Design the rim that joins a mower's rear hub motor to its tyre. Datum is the wheel axis and the joint plane of the hub, z positive outboard.

The hub has a drum 95 mm across and a flange face at z = 6, 126 across, with four M4 threads on a 57 mm radius, the first at 22.5°. Inboard of the flange the hub lies inside the rim and turns with it.

The tyre lies between z = −32 and 37 and goes on from outboard, with glue. Its bore radius is 84.8 inboard and 84 outboard. Twelve keyways, 30° apart and starting at 7.5°, reach out to a radius of 86.6 inboard and 85.8 outboard, and stop 6 mm short of the outboard end. A wheel cover begins at z = 37.3 over the tyre and at 35 over the drum's edge.

The wheel carries 70 N, three times that in knocks, and 12 N m at most. 40,000 a year, outdoors.

Torque passes from four screws to twelve keys, so I want a stiff plastic that moulds both in one shot: PA6-GF30.

A 3.5 mm web lies on the hub's flange and a barrel runs both ways from it. The mould opens to either side, so the barrel's inside widens away from the web in both directions. A short collar slides over the drum with 0.3 clearance and centres the rim. Eight ribs, up to z = 19, tie collar, web and barrel together.

The outside follows the tyre's bore, smaller outboard, so the tyre slides on freely and the gap closes only as it seats. Seated, rim and bore have the same radii and nothing is squeezed, so the glue holds the tyre on, not the taper. A lip of 86.5 radius at the inboard end stops it. Each key stands about 1.7 mm proud and takes little: 12 N m / 0.084 m / 12 = 12 N. The screws share 12 / 0.057 = 210 N, about 53 each.

The model, in build123d:

```python
"""Rim."""

import math
from build123d import *

DRAFT = 1
SLIGHT = 0.7  # draft of ribs, bosses and cores
CLEAR = 4.5
DRUM_R = 47.5
FLANGE_T = 6
BOLT_R = 57
OUTER_ROW_BOLTS = 22.5
RIM_R = 84
TYRE_Z = (-32, 37)


def tan(degrees):
    return math.tan(math.radians(degrees))


def polar(radius, degrees):
    return radius * math.cos(math.radians(degrees)), radius * math.sin(math.radians(degrees))


def outline(corners, z, inset=0.0):
    """A closed outline through corners (x, y, rounding), moved inward by inset; z is a height or a function of x."""
    flat = [Vector(x, y) for x, y, _ in corners]
    sense = math.copysign(1, sum(a.cross(b).Z for a, b in zip(flat, flat[1:] + flat[:1])))
    points, cuts = [], []
    for k, corner in enumerate(flat):
        before, after = (corner - flat[k - 1]).normalized(), (flat[(k + 1) % len(flat)] - corner).normalized()
        fold = 1 + before.dot(after)
        moved = corner + Vector(0, 0, sense).cross(before + after) * (inset / fold)
        points.append(Vector(moved.X, moved.Y, z(moved.X) if callable(z) else z))
        cuts.append(corners[k][2] and max(corners[k][2] - inset * sense * before.cross(after).Z / fold, 0.5))
    edges, ends = [], []
    for k, point in enumerate(points):
        legs = [(points[j] - point, cuts[j]) for j in (k - 1, (k + 1) % len(points))]
        ends.append([point + leg.normalized() * cuts[k] * min(1, 0.96 * leg.length / (cuts[k] + other or 1)) for leg, other in legs])
    for k, point in enumerate(points):
        if cuts[k]:
            edges.append(Edge.make_bezier(ends[k][0], point, ends[k][1]))
        edges.append(Edge.make_line(ends[k][1], ends[(k + 1) % len(points)][0]))
    return Wire(edges)


def skin(*outlines):
    return Solid.make_loft(list(outlines), ruled=True)


def prism(corners, z0, z1, draft=DRAFT, inset=0.0):
    """The outline at z0, narrowing toward z1 by the draft (widening, if that is negative)."""
    return skin(outline(corners, z0, inset), outline(corners, z1, inset + abs(z1 - z0) * tan(draft)))


def rib(a, b, root, tip, thickness=2.0):
    """A drafted rib from a to b in plan; the thickness is that at its tip."""
    across = Vector(0, 0, 1).cross(Vector(*b) - Vector(*a)).normalized() * (thickness / 2)
    corners = [Vector(*a) - across, Vector(*b) - across, Vector(*b) + across, Vector(*a) + across]
    return prism([(c.X, c.Y, 0) for c in corners], tip, root, -SLIGHT)


def peg(at, z0, z1, d, draft=-SLIGHT):
    """A round of diameter d at z0, which narrows toward z1 by the draft: as it stands, a boss from its tip to its root."""
    base = Plane((at[0], at[1], z0), x_dir=(1, 0, 0), z_dir=(0, 0, z1 - z0))
    if not draft:
        return Solid.make_cylinder(d / 2, abs(z1 - z0), base)
    return Solid.make_cone(d / 2, d / 2 - abs(z1 - z0) * tan(draft), abs(z1 - z0), base)


def corners_at(sketch, *points):
    return [sketch.vertices().sort_by_distance((x, y, 0))[0] for x, y in points]


def bolts(first):
    return [polar(BOLT_R, first + 90 * k) for k in range(4)]


z0, z1 = TYRE_Z
web = FLANGE_T
with BuildPart() as rim:
    with BuildSketch(Plane.XZ) as section:
        Polygon((DRUM_R + 0.3, web), (RIM_R - 3.2, web), (RIM_R - 2.6, z0 - 2), (RIM_R + 2.5, z0 - 2), (RIM_R + 2.5, z0), (RIM_R + 0.8, z0), (RIM_R, z1), (RIM_R - 2.2, z1),
                (RIM_R - 2.8, web + 3.5), (DRUM_R + 2.9, web + 3.5), (DRUM_R + 2.7, web + 14), (DRUM_R + 0.5, web + 14), align=None)
        fillet(corners_at(section, (RIM_R, web), (RIM_R, web + 3.5), (DRUM_R + 3, web + 3.5)), 1.75)
    revolve()
    add([rib(polar(DRUM_R + 2, 45 * k), polar(RIM_R - 1.8, 45 * k), web + 2, web + 13, 1.8) for k in range(8)])
    add([rib(polar(RIM_R - 1, 30 * k + 7.5), polar(RIM_R + 1.8, 30 * k + 7.5), z0 - 1, z1 - 6, 2) for k in range(12)])
    add([peg(p, 0, 12, CLEAR) for p in bolts(OUTER_ROW_BOLTS)], mode=Mode.SUBTRACT)

result = rim.part
```
